- Fixes a satellite antenna on top of a short tubular mast on a drone.
- Datum: centre of the antenna's flat underside; everything else hangs below.
- Antenna: 100 mm disc of 90 g, with three M3 threads, 7 mm deep, on a 30 mm circle.
- A coax plug, 8 mm across flats, sits on a threaded socket at the disc's centre. It reaches 20 mm below the disc and must go down inside the mast.
- Mast: tube 16 mm outside and 14 inside, its end 1.6 mm under the disc.
- Shaken by rotors at 45 to 63 Hz, in rain and sun.
- 200 a year.

Two hundred small pieces a year don't earn a mould, and the load is only a 90 g disc. I print the head in PA12 powder and paint it white against the sun, with the glued seat masked.

It is a flange on a sleeve. The flange is 38 mm across and 4 mm thick. Three 3.4 mm holes take M3 × 10 screws from below, which reach 6 mm into the disc. The sleeve is 21 mm outside, so the screw heads clear it by about 1.6 mm.

Inside, a 16.2 mm bore leaves 0.1 mm all round for adhesive and holds the mast over 14.4 mm. It ends in a lip 1.6 mm thick, on which the tube stops. Powder printing can leave the bore 0.2 mm or more undersize, so a tight one is bored out to 16.2 mm on a lathe, right down to the lip, to keep the room for adhesive. The lip's opening is 12 mm: the plug measures 9.2 mm over its corners and passes through into the mast, where it stays out of the rain.

CAD program (CadQuery, mm):

```python
"""Mast head."""

import math
import cadquery as cq


def tan(degrees):
    return math.tan(math.radians(degrees))


M3_CLEAR = 3.4
DIHEDRAL, HUB_Z = 6, 506
ANTENNA_X = 280
DISC_Z = 654
DISC_PCD = 30
ANTENNA_Z = HUB_Z + ANTENNA_X * tan(DIHEDRAL)
MAST_D = 16
MAST_L = 94
MAST_SEAT = 23
MAST_SLEEVE_D = 21
MAST_HEAD_H = 16
MAST_FLANGE = 38
MAST_FLANGE_T = 4


def disc_holes():
    return cq.Workplane("XY").polarArray(DISC_PCD / 2, 0, 360, 3)


def make_mast_head():
    """Its origin lies under the disc, whose socket and plug hang into the mast."""
    mast_end = MAST_SEAT + MAST_L - DISC_Z + ANTENNA_Z
    flange = (
        cq.Workplane("XY")
        .circle(MAST_FLANGE / 2)
        .extrude(-MAST_FLANGE_T)
        .faces("<Z")
        .edges()
        .chamfer(0.5)
    )
    sleeve = cq.Workplane("XY").circle(MAST_SLEEVE_D / 2).extrude(-MAST_HEAD_H)
    socket = (
        cq.Workplane("XY", origin=(0, 0, -MAST_HEAD_H))
        .circle((MAST_D + 0.2) / 2)
        .extrude(MAST_HEAD_H + mast_end)
    )
    passage = cq.Workplane("XY").circle((MAST_D - 4) / 2).extrude(-MAST_HEAD_H)
    return (
        flange.union(sleeve)
        .cut(socket)
        .cut(passage)
        .faces("<Z")
        .edges()
        .chamfer(0.5)
        .cut(disc_holes().circle(M3_CLEAR / 2).extrude(-MAST_FLANGE_T))
    )


result = make_mast_head()
```
